The heated chamber of a microplate shaker incubator needs a roof that keeps in moist air at 50 °C and can be sealed all round. In mm from the chamber's middle (x), the upper front wall (y) and the bench (z), it lies between tank walls 330 apart whose tops are at z 386 behind y 45 and z 327 before it, and meets the front frame's ledge (underside z 327, y -20 to 0) and the back wall at y 281, with M4 screws at x 0 and ±140, z 396. Inside, a heater's rod reaches forward to y 66 and up to z 355, and two nuts 7.9 across hang 2 mm below the ledge at x -158 and -143, y -10; outside, the 45 mm behind the front wall stays free above the ledge for a control board's plugs, and 600 roofs are needed a year.

Two needs pull against each other here: height over the heater, and free space behind the control board. A step settles it. The roof is at z 386 over the heater, leaving 30 mm above its rod, then drops 59 mm at y 45 and runs forward under the ledge.

It is one piece of 1 mm 304 stainless, laser-cut, bent three times and passivated. Stainless stands the constant moisture, and a single sheet has no seam across the chamber for vapour to leak through.

At the back an 18 mm lug turns upwards, so its screws and clinch nuts stay outside the moist air. The 330 mm width brings the side edges against the tank walls, flush with their tops, where they can be welded and sealed. The front edge runs 17 mm under the ledge, a lap wide enough for sealant. A 29 x 12 mm notch at the front left clears the two nuts, and the ledge covers it.

The model, in OpenSCAD:

```openscad
// Roof.

$fn = 96;
eps = 0.01;

T = 1;
FRONT = -20;
LEDGE = 328;
CEILING = 313;
BACK = 281;
TANK_X = 165;
ROOF_Y = 45;  // the step; the heater lies behind it, under the roof
ROOF_Z = 386;
LUG = 18;
PIVOT = [-173, -35];
HINGE_REACH = 37;
CLINCH_SHANK = 5.4;  // M4 clinch nuts
ROOF_SCREWS = [for (x = [-140, 0, 140]) [x, BACK + T, ROOF_Z + 10]];

// Unit normal to the left of the line from a to b.
function left(a, b) = [a.y - b.y, b.x - a.x] / norm(b - a);

// Points and normals around a right-angled bend at p, between the normals m and n.
function bend(p, m, n, t) =
    let (turn = m.x * n.y - m.y * n.x > 0 ? -1 : 1,
         r = turn > 0 ? t : -2 * t)
    [for (i = [0 : $fn / 4])
        let (a = 360 * i / $fn, out = m * cos(a) + n * sin(a))
        [p + r * (out - m - n), out]];

// A folded strip from start to end along x. The points (y, z) follow one face; the metal lies to their left.
module bent(points, t, start, end) {
    last = len(points) - 1;
    normals = [for (i = [0 : last - 1]) left(points[i], points[i + 1])];
    face = concat(
        [[points[0], normals[0]]],
        [for (i = [1 : last - 1]) each bend(points[i], normals[i - 1], normals[i], t)],
        [[points[last], normals[last - 1]]]
    );
    translate([start, 0, 0])
        rotate([90, 0, 90])
            linear_extrude(end - start)
                polygon(concat(
                    [for (f = face) f[0]],
                    [for (i = [len(face) - 1 : -1 : 0]) face[i][0] + t * face[i][1]]
                ));
}

// A box between two values of x, of y and of z.
module slab(xs, ys, zs) {
    translate([xs[0], ys[0], zs[0]])
        cube([xs[1] - xs[0], ys[1] - ys[0], zs[1] - zs[0]]);
}

// Holes along y that reach to both sides of each seat.
module bores(seats, d, reach = 6) {
    for (s = seats)
        translate(s)
            rotate([-90, 0, 0])
                cylinder(d = d, h = 2 * reach, center = true);
}

difference() {
    bent([
        [BACK - T, ROOF_Z + LUG],
        [BACK - T, ROOF_Z],
        [ROOF_Y, ROOF_Z],
        [ROOF_Y, LEDGE - T],
        [FRONT + 3, LEDGE - T]
    ], T, -TANK_X, TANK_X);
    slab([-TANK_X - eps, PIVOT.x + HINGE_REACH], [FRONT, -5], [CEILING, LEDGE]);  // clears the hinge's nuts
    bores(ROOF_SCREWS, CLINCH_SHANK);
}
```
